People at the valve must see which way its ball stands. This part turns with the valve shaft and shows it.

- It sits on a 50 mm flange at the shaft's end, round a 20 mm stem.
- Two M5 screws, 41 mm apart on a line square to the ball's bore, already clamp that flange. They may hold this part too.
- A positioner stands in front. It hides everything up to 32 mm above the shaft axis, and 98 mm to one side.
- A fixed plate lies 5 mm behind the flange's front face, with screw heads 3.5 mm high on it.
- The positioner's mount has a wall 94 mm from the axis.
- Quarter turn; outdoors, no load.
- 400 a year.

A flat disc with one mark is enough, laser cut from 1.5 mm stainless 304, which needs no paint outdoors.

Its diameter is 100 mm. With the ball shut the mark points up, and the disc then shows 18 mm above the positioner. It stays 44 mm clear of the mount's wall. The mark is a V notch, 8 mm deep and about 9 mm wide at the rim, so it cannot wear off as print would. It lies parallel to the ball's bore. With the valve open it points sideways behind the positioner and has to be read at an angle from above.

A 20.3 mm hole centres the disc on the stem. Two 5.5 mm holes take the flange's own screws, with 7.6 mm of metal between them and the centre hole.

The part in CadQuery (millimetres):

```python
"""Pointer."""

from math import cos, radians, sin
import cadquery as cq

CLEAR = {5: 5.5, 6: 6.6, 8: 9, 10: 11, 12: 13.5, 16: 17.5}
POINTER_D, POINTER_T, POINTER_NOTCH, POINTER_GAP = 100, 1.5, 8, 5  # its notch lies parallel to the bore
COUPLING_D = 20
COUPLING_SCREWS = 41
POINTER_HOLE = COUPLING_D + 0.3  # it lies on the coupling's flange, centred on the stem

r = POINTER_D / 2
x, y = r * cos(radians(POINTER_GAP)), r * sin(radians(POINTER_GAP))
notch = (
    cq.Workplane("XY")
    .polyline([(r - POINTER_NOTCH, 0), (x, -y), (r + 1, 0), (x, y)])
    .close()
    .extrude(POINTER_T)
)
pointer = (
    cq.Workplane("XY")
    .circle(r)
    .circle(POINTER_HOLE / 2)
    .pushPoints([(0, -COUPLING_SCREWS / 2), (0, COUPLING_SCREWS / 2)])
    .circle(CLEAR[5] / 2)
    .extrude(POINTER_T)
    .cut(notch)
)

result = pointer
```
